Please design the sheet for a servo rotor's core. It sits between the shaft and the magnets, returns the magnets' flux and passes on up to 8.1 N m.

The shaft seat is 20.04 mm across, and the stack is pressed onto it. Eight rows of magnets go round the outside. Each magnet is 10.5 mm wide and 3.6 mm thick, with a flat underside, chamfered 0.25 mm along both sides, and a round back that must come to 38.2 mm diameter. They are glued on, and a bandage is wound over them later. The magnets must find their angle from the core. The press must also be able to grip the core and turn one half of it against the other by a set angle.

Top speed is 7,500 rpm, and the field in the core is nearly steady. The sheets have to hold together before pressing. Yearly need: 3.2 million.

A nearly steady field causes little eddy loss, so the sheet can be 0.5 mm M400-50A, which needs fewer strokes than a thinner one. Bonding varnish on the strip holds the stack together. A compound die cuts bore and flats in one stroke, which keeps them concentric and the air gap even.

The round back at 19.1 mm radius, less 3.6 mm of magnet, puts the eight flats 15.5 mm from the axis. That leaves 5.5 mm of steel down to the 20 mm bore. Half a magnet's flux, 5.25 mm wide, turns through it, so the steel works at about the field of the magnet's face.

Each flat is 10.7 mm wide, with 0.1 mm for glue at either side of the magnet. Low ribs between the flats rise 0.6 mm. They set the magnets' angle and give the press something to turn the core by. The corners have 0.25 mm radii, which the magnets' chamfers clear, so that the magnets lie flat.

The part in build123d (millimetres):

```python
"""Rotor lamination."""

from build123d import *

CORE_D = 20
POLES = 8
ROTOR_SHEET_T = 0.5
MAGNET_W = 10.5
MAGNET_U = 15.5
GLUE = 0.1
RIB_RISE, SHEET_R = 0.6, 0.25  # ribs between the magnets; the sheet's corners


def rotor_corners():
    """A flat for each row of magnets, with ribs between them."""
    half = MAGNET_W / 2 + GLUE
    pocket = [(MAGNET_U + RIB_RISE, -half), (MAGNET_U, -half), (MAGNET_U, half), (MAGNET_U + RIB_RISE, half)]
    return [tuple(Vector(corner).rotate(Axis.Z, pole * 360 / POLES))[:2] for pole in range(POLES) for corner in pocket]


with BuildPart() as sheet:
    with BuildSketch():
        with BuildLine():
            FilletPolyline(*rotor_corners(), radius=SHEET_R, close=True)
        make_face()
        Circle(CORE_D / 2, mode=Mode.SUBTRACT)
    extrude(amount=ROTOR_SHEET_T)

result = sheet.part
```
